The front left rotor arm of a passenger aircraft needs a prop from below, since its root is too weak to stand out from the cage alone.

Take as datum the point where the prop starts, on the upright outer face of the nose rail. That rail is 6061 box, 45 mm deep. The prop ends on the level underside of the arm's root, a 50 mm square 6061 tube, at a point 139 mm forward, 345 mm outboard and 147 mm up. That point is 114 mm inboard of the arm's hinge. The root joins the cage 730 mm inboard of the hinge. Two rotors lift 920 N, 550 mm outboard of it.

It lives outdoors in dry weather. Twenty are needed a year.

Lift pulls on this strut. If the root pivoted at the cage and nothing else helped, the upward force at the strut's head would be 920 x 1,280 / 616 = 1,910 N. The strut rises at only 21.6°, so its pull is 1,910 / sin 21.6° = 5.2 kN.

I use 30 x 30 x 2 mm box in 6061-T6, which welds to both neighbours. Its 224 mm² sees 23 MPa, against about 110 beside a weld. The spare strength covers bending at the fixed ends, which this sum leaves out.

The piece is 400 mm long on its centre line. Each end is a single slanted saw cut, one to the upright face of the rail and one to the level underside of the root. A 4 mm vent at mid-length lets hot air out while the ends are welded.

The head is broader than the root. Seen from below, the strut crosses the root at 32°, and its slanted end measures 30 x 82 mm. It reaches 41 sin 32° + 15 cos 32° = 34 mm to each side of the root's middle, but the root ends at 25. Two corners stand out by 9 mm, and left bare they would leave the bore open and break the bead. So each is covered by a three-cornered plate of 2 mm 6061, with short sides of 11 and 18 mm. The plates go on after the strut is tacked to the root, and are welded to the strut's edges and to the root's sides. At the foot, two corners pass the rail's edges by 2 mm, but the bore stays covered and the bead can run round them.

The model, in build123d:

```python
"""Arm strut left.

The finished piece lies along its own x, with the brief's datum at its origin and its vented face toward +z.
The layout that it is worked out from has the nose toward -x, the left side toward -y and z up.
"""

import math
from dataclasses import dataclass, replace
from build123d import *

X, Y, Z = Vector(1, 0, 0), Vector(0, 1, 0), Vector(0, 0, 1)
HANGING = (Align.CENTER, Align.CENTER, Align.MAX)
ARM = (50, 50, 3)
KEEL = (35, 45, 2)
STRUT = (30, 30, 2)
LEG_D = 35
HALF = ARM[0] / 2
ROTOR_X, ROTOR_Y = 1090, 880
FRONT_SWEEP = 36
ROOF_Z = 880  # underside of the roof
ARM_Z = ROOF_Z + HALF
REACH = 550
SIDE = 145  # outer face of the side frames
SIDE_Y = -(SIDE - KEEL[0] / 2)
BROW, NOSE_TOP, NOSE, TOE, KNEE, HIP, NECK = (Vector(x, SIDE_Y, z) for x, z in (
    (-380, 765), (-684, 480), (-668, 242), (-466, 114), (-1, 261), (336, 143), (840, ROOF_Z)))
BROW_RISE = 25  # degrees, from the brow up to the front arm
STRUT_AT, STRUT_X = 114, -414  # the strut's head from the hinge, its foot on the nose rail
VENT_D = 4
CORNER_T = 2  # plates over the corners of the head that pass the root's sides
RIVET_NUT_D = 6
RIVET_NUT_HEAD = 7


def heading(degrees):
    return Vector(math.cos(math.radians(degrees)), math.sin(math.radians(degrees)), 0)


def across(p):
    """The same point or direction on the other side."""
    return Vector(p.X, -p.Y, p.Z)


def other_side(plane, flip=1):
    """Where the right-hand piece lies; flip = -1 turns it over."""
    return Plane(across(plane.origin), x_dir=across(plane.x_dir), z_dir=across(plane.z_dir) * flip)


def meet(a, b, plane):
    """Where the line from a to b passes through a plane."""
    return a + (b - a) * ((plane.origin - a).dot(plane.z_dir) / (b - a).dot(plane.z_dir))


def mitre(a, b, c):
    """The cut that halves the corner at b."""
    return Plane(b, z_dir=(b - a).normalized() + (c - b).normalized())


FACES = {"top": Z, "bottom": -Z, "left": Y, "right": -Y}


@dataclass
class Tube:
    """A length of box section along its own x."""
    section: tuple
    plane: Plane
    length: float
    cuts: list  # normals of the two ends
    holes: tuple = ()  # face, along, across, diameter
    ways: tuple = ()  # milled cable ways: face, from, to, wide
    cope: tuple = ()  # axis of the leg that the end is notched for

    def at(self, x, y=0, z=0):
        return self.plane.from_local_coords((x, y, z))

    def own_face(self, name):
        normal = FACES[name]
        return Plane(normal * (self.section[abs(normal.Z) > 0] / 2), x_dir=X, z_dir=normal)

    def face(self, name):
        own = self.own_face(name)
        return Plane(self.at(*own.origin), x_dir=self.plane.x_dir, z_dir=self.at(*own.z_dir) - self.plane.origin)

    def corners(self):
        w, h = self.section[0] / 2, self.section[1] / 2
        return [self.at(x - (n.Y * y + n.Z * z) / n.X, y, z) for x, n in zip((0, self.length), self.cuts) for y in (-w, w) for z in (-h, h)]

    def pair(self, flip=1):
        return [self.plane.location, other_side(self.plane, flip).location]


def tube(section, a, b, start, end, up=Z, coped=None):
    """The tube on the line from a to b, between two cutting planes."""
    a, b = meet(a, b, start), meet(a, b, end)
    way = (b - a).normalized()
    plane = Plane(a, x_dir=way, z_dir=up - way * up.dot(way))
    own = lambda v: plane.to_local_coords(a + v)
    cuts = [own(cut.z_dir * math.copysign(1, cut.z_dir.dot(way))) for cut in (start, end)]
    return Tube(section, plane, (b - a).length, cuts, cope=(Vector((b - a).length, 0, 0), own(coped)) if coped else ())


UNDER_ROOF, OUTSIDE = Plane((0, 0, ROOF_Z), z_dir=Z), Plane((0, -SIDE, 0), z_dir=-Y)
FRONT_WAY = heading(180 + FRONT_SWEEP)
FRONT_HINGE = Vector(-ROTOR_X, -ROTOR_Y, ARM_Z) - FRONT_WAY * REACH


def vented(t, face="top"):
    return replace(t, holes=(*t.holes, (face, t.length / 2, 0, VENT_D)))


CROWN = BROW + Vector(math.cos(math.radians(BROW_RISE)), 0, math.sin(math.radians(BROW_RISE)))
NOSE_RAIL = tube(KEEL, NOSE_TOP, BROW, mitre(NOSE, NOSE_TOP, BROW), mitre(NOSE_TOP, BROW, CROWN))
on_rail = lambda rail, x: meet(rail.at(0), rail.at(1), Plane.YZ.offset(x))
under_root = lambda x: FRONT_HINGE - FRONT_WAY * x - Z * HALF
ARM_STRUT = vented(tube(STRUT, on_rail(NOSE_RAIL, STRUT_X) - Y * (KEEL[0] / 2), under_root(STRUT_AT), OUTSIDE, UNDER_ROOF))
t = ARM_STRUT

w, h, wall = t.section
with BuildPart() as part:
    with BuildSketch(Plane.YZ.offset(-150)):
        Rectangle(w, h)
        Rectangle(w - 2 * wall, h - 2 * wall, mode=Mode.SUBTRACT)
    extrude(amount=t.length + 300)
    split(bisect_by=Plane((0, 0, 0), z_dir=t.cuts[0]), keep=Keep.TOP)
    split(bisect_by=Plane((t.length, 0, 0), z_dir=t.cuts[1]), keep=Keep.BOTTOM)
    for face, x, y, d in t.holes:
        with Locations(t.own_face(face) * Pos(x, y)):
            Cylinder(d / 2, wall, align=HANGING, mode=Mode.SUBTRACT)
            if d == RIVET_NUT_D:
                CounterSinkHole(d / 2, RIVET_NUT_HEAD / 2, depth=wall, counter_sink_angle=90)
    for face, x0, x1, wide in t.ways:
        with BuildSketch(t.own_face(face)):
            with Locations(((x0 + x1) / 2, 0)):
                RectangleRounded(x1 - x0, wide, 6)
        extrude(amount=-wall, mode=Mode.SUBTRACT)
    if t.cope:
        with Locations(Plane(t.cope[0], z_dir=t.cope[1])):
            Cylinder(LEG_D / 2, 200, mode=Mode.SUBTRACT)
    # the corner plates: the head's level outline, less what the root covers
    way = t.plane.x_dir
    with BuildSketch(Plane((t.length, 0, 0), x_dir=Y.cross(t.cuts[1]), z_dir=t.cuts[1])):
        Rectangle(h / t.cuts[1].X, w)
        Rectangle(200, ARM[0], rotation=180 + FRONT_SWEEP - math.degrees(math.atan2(way.Y, way.X)), mode=Mode.SUBTRACT)
    extrude(amount=CORNER_T)

result = part.part
```
